This piece joins a robot arm's foot to the frame of its vehicle. Datum: the arm's upright axis and the foot's underside; y points to the rear.

Above is the foot, 105 mm across. It has six M6 threads on a 91 mm circle, the first at x 45.5, and takes two 6 mm locating pins at y ±45.5. The arm's cable rises through its middle and needs 60 mm.

Below, two cross rails, each 20 mm wide, run at y -20 and y 120. Their tops are 12 mm under the foot. M6 x 50 screws come up through 40 mm of rail at x ±85.

The arm's drive can put 204 N m into the joint, in any direction. An arm taken off for repair must return to the same place. Keep within 90 mm ahead of the axis and 220 mm to each side. The bay is dry but humid. 120 a year.

The foot must stand flat and return to its place, so the seat is one ground plate of 6061-T6, 12 mm thick, which fills the gap between foot and rails. The laser cuts its outline and the 70 mm cable way. All other holes are drilled, tapped and reamed in one jig, since their places relative to each other decide the fit. Anodising protects it from damp.

It is 200 mm wide and runs from 81 mm ahead of the axis to 135 mm behind. That supports the whole foot and leaves 15 mm of edge beside the rail screws.

Six 6.6 mm holes take the foot's bolts from below. At 204 N m the hardest-pulled one sees 4 × 204 / (6 × 0.091) = 1.5 kN, modest for an M6.

The rail screws enter M6 threads in the plate by 10 mm, so no nuts are needed on top. The pin holes are blind and 5.98 mm wide: the pins are pressed in and stay when the arm lifts off.

With both pins at x 0, pins and bolts would also let the foot go back half a turn out, and the arm would then swing to the wrong side. So the rear pin stands 10° round the 91 mm circle, at x 7.9 and y 44.8; a turned foot misses it by 7.9 mm and can't go down. The foot's designer is asked to move the foot's rear pin slot from y 45.5 to the same place, and to point it at the front pin. No plate is drilled before that is settled, since a foot with its slot still at y 45.5 can't go down on these pins.

The model, in CadQuery:

```python
"""Arm plate. Its top, on which the foot stands, lies on z = 0, and the arm's upright axis on x = y = 0."""

import math
import cadquery as cq

PINNED = 0.02  # off the hole that keeps a dowel
CLEAR = {2: 2.4, 2.5: 2.9, 3: 3.4, 4: 4.5, 5: 5.5, 6: 6.6, 8: 9, 10: 11}
DRILL_POINT = 0.18  # length of a 140 degree point, in diameters
ARM_Y = -215  # the arm's upright axis; this and the y values below count from the vehicle's middle
FOOT_PIN = 6
FOOT_PIN_TURN = 10  # of the rear pin round the bolts' circle, so that the foot goes down only one way round
FOOT_BOLT, FOOT_BOLT_COUNT, FOOT_BOLT_CIRCLE = 6, 6, 91
POST_Y = 235
ARM_PLATE, ARM_RAILS, ARM_BOLT_X = (200, -296, -80, 12), (-POST_Y, -95), 85  # plate: width, front, rear, thickness


def ream_drill(d):
    return round((d - 0.2) * 20) / 20


def reamed_hole(d, depth):
    """What one reamed blind hole takes out, with its mouth on z = 0."""
    core, end = ream_drill(d), depth + 0.6
    return (
        cq.Workplane("XZ")
        .polyline([(0, 0), (d / 2, 0), (d / 2, -depth), (core / 2, -depth), (core / 2, -end), (0, -end - DRILL_POINT * core)])
        .close()
        .revolve(360, (0, 0), (0, 1))
    )


def foot_pin_spots():
    radius, turn = FOOT_BOLT_CIRCLE / 2, math.radians(FOOT_PIN_TURN)
    return [(0, -radius), (radius * math.sin(turn), radius * math.cos(turn))]


def arm_bolt_spots():
    return [(side * ARM_BOLT_X, y - ARM_Y) for y in ARM_RAILS for side in (-1, 1)]


ARM_PLATE_WAY, ARM_PLATE_CORNER = 70, 10

width, front, rear, thickness = ARM_PLATE
plate = (
    cq.Workplane("XY")
    .box(width, rear - front, thickness, centered=(True, True, False))
    .translate((0, (front + rear) / 2 - ARM_Y, -thickness))
    .edges("|Z")
    .fillet(ARM_PLATE_CORNER)
    .faces(">Z")
    .workplane(origin=(0, 0, 0))
    .hole(ARM_PLATE_WAY)
    .polarArray(FOOT_BOLT_CIRCLE / 2, 0, 360, FOOT_BOLT_COUNT)
    .hole(CLEAR[FOOT_BOLT])
    .pushPoints(arm_bolt_spots())
    .hole(6)
)

pin_hole = reamed_hole(FOOT_PIN - PINNED, 9)
for x, y in foot_pin_spots():
    plate = plate.cut(pin_hole.translate((x, y, 0)))

result = plate
```
